In a 250 A breaker the handle's yoke has two 2 mm steel legs, 40.8 mm apart inside, and three pins of one design must cross between them in aligned 5 mm holes. Measured from the yoke's middle, the first pin holds two spring hooks of 5 mm bore at 10.1 mm to each side, pulling up to 310 N each; the second pushes a 3 mm cradle plate at the middle to reset it; the third pushes two 1.5 mm links, centred 2.4 mm to each side, and if a contact is welded they bar it against a 150 N pull on the handle, or about 150 x 60 / 15 = 600 N in all. The second and third also stop the yoke against plate edges 18.7 to 20.2 mm out, and 150,000 pins a year must last 20,000 greased operations at -5 to +40 °C.

Three different jobs share one pin, so the hardest of them sets its strength. That is the barred handle: 300 N from each link, 19 mm from the middle of the leg, gives 300 x 19 / 11.9 = 480 MPa in bending. The spring hooks give 310 x 11.3 / 11.9, or about 295 MPa.

I chose 42CrMo4, cold headed and then hardened in the middle only. The hooks, cradle and links rub there, while the tail must stay soft for riveting.

The shank is 4.95 mm, which slips through both 5 mm holes from one side and fits the hooks. It is plain from leg to leg. A groove for the hooks would weaken it, and the stops need a full round close to the legs.

The heads are 7 mm across and 0.6 mm thick, one formed in the header and one riveted. They bear on the legs' outer faces, 44.8 mm apart, and tie the legs together.

The part in OpenSCAD (millimetres):

```openscad
// Yoke pin.

$fn = 96;

SHEET = 2;
YOKE_X = 20.4;
RIVET_HEAD = 0.6;
YOKE_PIN_D = 4.95;
YOKE_PIN_HEAD = 7;

module turning(profile) {
    rotate_extrude()
        polygon(profile);
}

end = [
    [YOKE_PIN_D / 2, YOKE_X + SHEET],
    [YOKE_PIN_HEAD / 2, YOKE_X + SHEET],
    [YOKE_PIN_HEAD / 2, YOKE_X + SHEET + RIVET_HEAD],
    [0, YOKE_X + SHEET + RIVET_HEAD]
];

turning(concat([for (i = [len(end) - 1 : -1 : 0]) [end[i][0], -end[i][1]]], end));
```
